At the foot of a hollow column full of electronics, the lowest 49 mm of the open back needs a closure that stays put when the lid above it is taken off, and that carries the connections: 150 a year. The opening is 150 mm wide between tappable lips 6 mm thick; from its centre line, three leads of 3 to 3.6 mm come up from below at -45 mm, and a USB B socket with an M20 thread, a 24 mm collar and a nut 24 mm across flats must be reachable from behind. The boards above are warm and their own lid is closed, so cool air has to enter here.

Since the lid above must come off without disturbing a lead, every connection goes into this strip and it gets screws of its own: four M4, 82 mm from the centre line.

It is a 2 mm aluminium sheet, laser-cut to 176 x 48 mm, which leaves 0.5 mm above and below. A 20 mm hole at -45 mm takes a rubber grommet right over the place where the leads rise, so they enter without a sideways bend. The USB socket has a 20.2 mm hole at +40 mm, at the same height, which leaves room for a plug beside the leads.

Six upright slots, 3 x 18 mm, fill the space between. They let in air near the column's foot, from where it rises past the boards. The socket's nut stays 7 mm clear of them.

CAD program (build123d, mm):

```python
"""Socket panel. Stays on the column, with the USB socket and the leads from under the deck."""

from build123d import *

SIDES = (-1, 1)
CLEAR = {3: 3.4, 4: 4.5, 5: 5.5, 6: 6.6, 8: 9}
DECK_T = 8
DECK_Z = 115
FRAME_TOP = DECK_Z - DECK_T
COLUMN_X = 250
COLUMN_Y = 310
COLUMN_D = 80
COLUMN_TOP = 413
COLUMN_BACK = COLUMN_Y + COLUMN_D / 2
LID_W, LID_T, LID_SCREW_X, LID_GAP = 176, 2, 82, 0.5
INLET_PANEL_TOP, SOCKET_PANEL_TOP, FOOT_PANEL_SCREW_Z = 170, 156, (120, 144)  # a fixed panel at the foot of each column
PANEL_Z0 = 272
LIDS = dict(inlet=(-1, FRAME_TOP, INLET_PANEL_TOP, FOOT_PANEL_SCREW_Z), supply=(-1, INLET_PANEL_TOP, COLUMN_TOP, (182, 260, 400)),  # column, from, to, heights of the screws
            socket=(1, FRAME_TOP, SOCKET_PANEL_TOP, FOOT_PANEL_SCREW_Z), controller=(1, SOCKET_PANEL_TOP, PANEL_Z0, (182, 260)), drive=(1, PANEL_Z0, COLUMN_TOP, (332, 400)))
FRAME_GROMMET = (205, 134)
USB_AT = (290, 134)


def local(points, origin):
    return [Vector(p) - Vector(origin) for p in points]


LID_SCREWS = {name: [(s * COLUMN_X + u * LID_SCREW_X, COLUMN_BACK, z) for u in SIDES for z in heights] for name, (s, _, _, heights) in LIDS.items()}
LID_AT = {name: (s * COLUMN_X, COLUMN_BACK, (z0 + z1) / 2) for name, (s, z0, z1, _) in LIDS.items()}


def flat(points, origin, axes="XY"):
    """Points of the product as places in a sketch."""
    return [(getattr(p, axes[0]), getattr(p, axes[1])) for p in local(points, origin)]


def lid_outline(name):
    """A lid or panel with its screw holes; together they close each column from the frame to the beam."""
    _, z0, z1, _ = LIDS[name]
    with BuildSketch() as lid:
        RectangleRounded(LID_W, z1 - z0 - 2 * LID_GAP, 2)
        with Locations(*flat(LID_SCREWS[name], LID_AT[name], "XZ")):
            Circle(CLEAR[4] / 2, mode=Mode.SUBTRACT)
    return lid.sketch


def vents(x, z):
    with Locations((x, z)):
        with GridLocations(7, 0, 6, 1):
            SlotOverall(18, 3, rotation=90, mode=Mode.SUBTRACT)


at = LID_AT["socket"]
with BuildPart() as panel:
    with BuildSketch(Plane.XZ):
        add(lid_outline("socket"))
        for (x, z), d in [(FRAME_GROMMET, 20), (USB_AT, 20.2)]:
            with Locations((x - at[0], z - at[2])):
                Circle(d / 2, mode=Mode.SUBTRACT)
        vents(0, FRAME_GROMMET[1] - at[2])
    extrude(amount=-LID_T)

result = panel.part
```
